Five a year of a short foot that lets a sloping brace sit flat on a frame bar.

The brace is a 16 x 16 mm steel tube with a 1 mm wall, rising at 53° from level. Its centre line meets the foot's, 8 mm above the bar's top face, at a point 38 mm from the fixing bolt. The two are welded there.

The bar is a level 25 mm square tube with a 1 mm wall and corners rounded to 2 mm. A sleeve of its own keeps the bolt from crushing it. Seen from above, the foot crosses it 32° away from square. One M6 bolt goes down through foot and bar, on the bar's centre line, with a 12 mm washer under its head. The bolt is tightened fully and must not work loose on rough ground.

In a bump the brace pushes with 250 N along its length. The site is wet and muddy.

To weld cleanly to the brace, the foot is the same 16 x 1 mm square tube in S235, sawn and drilled in a jig. After welding it is coated with zinc-rich paint against rust.

The joint turns through 53°, so each tube is cut at half of that, 26.5°. The two cut faces then have the same outline and the weld runs all round on matching walls.

The bolt hole is 38 mm from the kink. The tube runs on another 14 mm, which leaves 8.9 mm of wall beyond the larger hole and supports the whole washer.

A fully tightened M6 would flatten a 1 mm wall. The bottom wall therefore has a 6.6 mm hole for the bolt and the top wall a 10.2 mm hole. A 10 mm sleeve drops in from above and stands on the bottom wall, so the clamping force goes through it. The brace's thrust is small beside that. Its upright part, 200 N, acts 26 mm beyond the bar's flat top and bends the tube with about 20 MPa.

CAD program (CadQuery, mm):

```python
"""Long strut foot. The origin is the kink, on the centre line; x runs to the bolt and y is up."""

from math import radians, tan
import cadquery as cq

SLIM = 16  # square tubes: struts and forks
WALL = 1
TUBE_INNER_R = 1
SLEEVE_BORE = 6.6
SLEEVE_D = 10
SLEEVE_PLAY = 0.2
LONG_SLOPE = 53
FOOT = 38  # from the kink to the bolt
FOOT_END = 14

length = FOOT + FOOT_END
a = SLIM * tan(radians(LONG_SLOPE / 2))

# Tube along x, with the mitre of its cut at the kink
section = (
    cq.Sketch()
    .rect(SLIM, SLIM)
    .vertices()
    .fillet(TUBE_INNER_R + WALL)
)
inside = (
    cq.Sketch()
    .rect(SLIM - 2 * WALL, SLIM - 2 * WALL)
    .vertices()
    .fillet(TUBE_INNER_R)
)
start = cq.Workplane("YZ", origin=(-SLIM, 0, 0))
tube = (
    start.placeSketch(section)
    .extrude(length + 2 * SLIM)
    .cut(start.placeSketch(inside).extrude(length + 2 * SLIM))
)
outline = (
    cq.Workplane("XY")
    .polyline([(-a, -SLIM), (length, -SLIM), (length, SLIM), (a, SLIM)])
    .close()
    .extrude(SLIM, both=True)
)

# The sleeve passes the wall on the upper side, its bolt the other.
middle = cq.Workplane("XZ", origin=(FOOT, 0, 0))
bolt_hole = middle.circle(SLEEVE_BORE / 2).extrude(SLIM)
sleeve_hole = middle.circle((SLEEVE_D + SLEEVE_PLAY) / 2).extrude(-SLIM)

foot = tube.intersect(outline).cut(bolt_hole).cut(sleeve_hole)

result = foot
```
